A robot's wheel guard is a 3 mm aluminium sheet screwed to the chassis wall 244 mm above the floor, and two of these supports under each guard, 270 mm apart, must keep the fold at its root from bending when someone kneels on one end with 300 N, 73 mm out from the wall and 125 mm beyond the nearer support, or steps on its middle with 800 N, 58 mm out. Measured outward from the wall and up from the floor, the guard's underside rises straight from (8, 227) to (31, 235) and then follows an arch of 51 mm radius about (48, 187); the tyre begins 22 mm out and reaches 190 mm high in the plane of the support. The wall is plain and may be leaned on but not drilled, the galleries are damp, and 80 are needed a year.

The guard wants to swing down about its screws. A prop to the floor side is impossible over a tyre, so the support is a web under the sheet with a heel that pushes against the wall below the screws.

**Load.** The knee lies outside the supports, so the nearer one takes 300 × (270 + 125)/270 = 439 N. At 73 mm out, against a lever of 42 mm from screws to heel, the heel pushes with about 760 N. On a heel 12 mm high and 3 mm thick that is 21 MPa. A foot on the middle puts 400 N on each support, and at 58 mm out only about 550 N on each heel.

**Shape.** The top edge follows the guard's straight part and 27 mm of its arch, so it can be welded along its whole length. The web is deepest at the fold, where the moment is greatest, and tapers to 4 mm at the tip. Its sloping lower edge stays more than 15 mm above the tyre.

It is laser-cut from the same 3 mm 5052 as the guard, which welds well to it, and the two are coated together. The heel only bears on the wall, so the guard still lifts off.

The part in build123d (millimetres):

```python
"""Guard stay. Welded under the guard; its heel bears on the chassis wall, so the guard's fold is not bent by a foot or a knee.

X runs outward from the robot's middle, with the wall's face at TUB_HALF; Y runs up from the floor.
"""

import math
from build123d import *

PLATE = 3
TUB_HALF = 178
GUARD_LINE = [(179.5, 256), (179.5, 226), (278.5, 261.5), (278.5, 185)]
GUARD_RADII = [3, 51]
STAY_REACH = 52
STAY_HEEL = (196, 208)


class Fold:
    """The section of a bent sheet, from the corners of its mid-line and the inside radii."""

    def __init__(self, corners, radii, thickness):
        self.thickness, self.runs, self.length = thickness, [], 0
        points = [complex(*c) for c in corners]
        ways = [(b - a) / abs(b - a) for a, b in zip(points, points[1:])]
        here = points[0]
        for corner, way, onward, radius in zip(points[1:], ways, ways[1:], radii):
            turn, radius = math.atan2((onward / way).imag, (onward / way).real), radius + thickness / 2
            back = radius * math.tan(abs(turn) / 2)
            self.extend(here, way, abs(corner - here) - back, 0)
            self.extend(corner - way * back, way, radius * abs(turn), math.copysign(1 / radius, turn))
            here = corner + onward * back
        self.extend(here, ways[-1], abs(points[-1] - here), 0)

    def extend(self, start, way, length, curvature):
        self.runs.append((self.length, length, start, way, curvature))
        self.length += length

    def at(self, distance, aside=0.0):
        """The point so far along the mid-line and so far to its left."""
        begin, _, start, way, curvature = next((r for r in reversed(self.runs) if r[0] <= distance), self.runs[0])
        turn = complex(math.cos(curvature * (distance - begin)), math.sin(curvature * (distance - begin)))
        point = start + (way * (turn - 1) / (1j * curvature) if curvature else way * (distance - begin)) + 1j * way * turn * aside
        return point.real, point.imag

    def strip(self, plane, depth, runs=slice(None), layer=None):
        """The section on `plane`, drawn out `depth` along its normal; or a layer between two distances to the left of its mid-line."""
        runs, edges, layer = self.runs[runs], [], layer or (self.thickness / 2, -self.thickness / 2)
        spot = lambda distance, aside: plane.from_local_coords(self.at(distance, aside))
        for begin, length, _, _, curvature in runs:
            for side in layer:
                a, m, b = (spot(begin + length * f, side) for f in (0, 0.5, 1))
                edges.append(Edge.make_three_point_arc(a, m, b) if curvature else Edge.make_line(a, b))
        edges += [Edge.make_line(*(spot(end, side) for side in layer)) for end in (runs[0][0], runs[-1][0] + runs[-1][1])]
        return Solid.extrude(Face(Wire.combine(edges)[0]), plane.z_dir * depth)

    def trim(self, distances, edge, far):
        """What is cut away from a section in XZ beyond y = edge(distance), square to the sheet."""
        corner = lambda s, aside, y: (self.at(s, aside)[0], y, self.at(s, aside)[1])
        return Solid.make_loft([Wire.make_polygon([corner(s, 5, edge(s)), corner(s, -5, edge(s)), corner(s, -5, far), corner(s, 5, far)]) for s in distances])

    def square_cut(self, distance, *corners):
        """The corners of a notch that ends square to the sheet, so far along it."""
        return [self.at(distance, -4), self.at(distance, 4), *corners]


GUARD = Fold(GUARD_LINE, GUARD_RADII, PLATE)

flat, arch = GUARD.runs[2][0], GUARD.runs[3][0]
under = lambda distance, depth=0: GUARD.at(distance, -PLATE / 2 - depth)
low, high = STAY_HEEL
with BuildPart() as stay:
    with BuildSketch():
        with BuildLine():
            Polyline(under(arch), under(flat), (TUB_HALF, high), (TUB_HALF, low), (TUB_HALF + 6, low), under(flat + STAY_REACH, 4), under(flat + STAY_REACH))
            ThreePointArc(under(arch), under((arch + flat + STAY_REACH) / 2), under(flat + STAY_REACH))
        make_face()
    extrude(amount=PLATE / 2, both=True)

result = stay.part
```
